Three spring-closed valves in a cryopump, two for helium and one for vacuum relief, need the same small part. It passes the spring's force to the valve's stem and ends the valve's travel. Distances are along the stem from the fixed face on which the spring stands.

- Stem: 3.95 mm diameter. A clip 7 mm across supports the part; its face is at 19 mm with the valve shut.
- Springs: both 18 mm long with the valve shut. One is 8.8 mm outside and 6.0 mm inside, the other 7.4 and 6.2 mm.
- Travel: must end at 2 mm, against the fixed face.
- Room: a 9.5 mm bore surrounds one helium spring. On the relief valve, vent holes start 5 mm from the stem's axis and must stay open.
- Load: 76 N from the stronger spring with the valve shut, about 100 N at full travel.
- The relief valve's part stands in vacuum and meets water vapour.
- Make 900 a year.

One flanged tube does both jobs. The flange carries the spring, and the tube inside the coils strikes the fixed face when the valve has moved far enough.

The flange is 1 mm thick, which leaves the spring its 18 mm. The tube is 16 mm long, so travel ends after 18 − 16 = 2 mm.

The tube is 5.8 mm outside, so it slips into both springs and keeps them from leaning on the stem. At that size it also stays clear of the relief valve's vents. Its 4.1 mm bore slides over the stem and leaves a 0.85 mm wall. 

The 8.8 mm flange covers the full width of the larger spring and clears the 9.5 mm bore. The clip supports it out to 7 mm, almost under the middle of the wire, so 1 mm is thick enough.

It is turned from 304L bar. Only the relief valve needs stainless steel, but one part for all three saves a second drawing and stock.

The part in CadQuery (millimetres):

```python
"""Spring sleeve. Seats a valve's spring and ends its lift.

z = 0 is the flange's face under the spring, 18 mm from the fixed face
with the valve shut; z points toward the fixed face.
"""

import cadquery as cq

SPRING_D = 8.8
SPRING_L = 18
SLEEVE_D = 5.8
SLEEVE_BORE = 4.1
SLEEVE_T = 1
LIFT = 2

result = (
    cq.Workplane("XY")
    .workplane(offset=-SLEEVE_T)
    .circle(SPRING_D / 2)
    .extrude(SLEEVE_T)
    .faces(">Z")
    .workplane()
    .circle(SLEEVE_D / 2)
    .extrude(SPRING_L - LIFT)
    .faces(">Z")
    .workplane()
    .hole(SLEEVE_BORE)
)
```
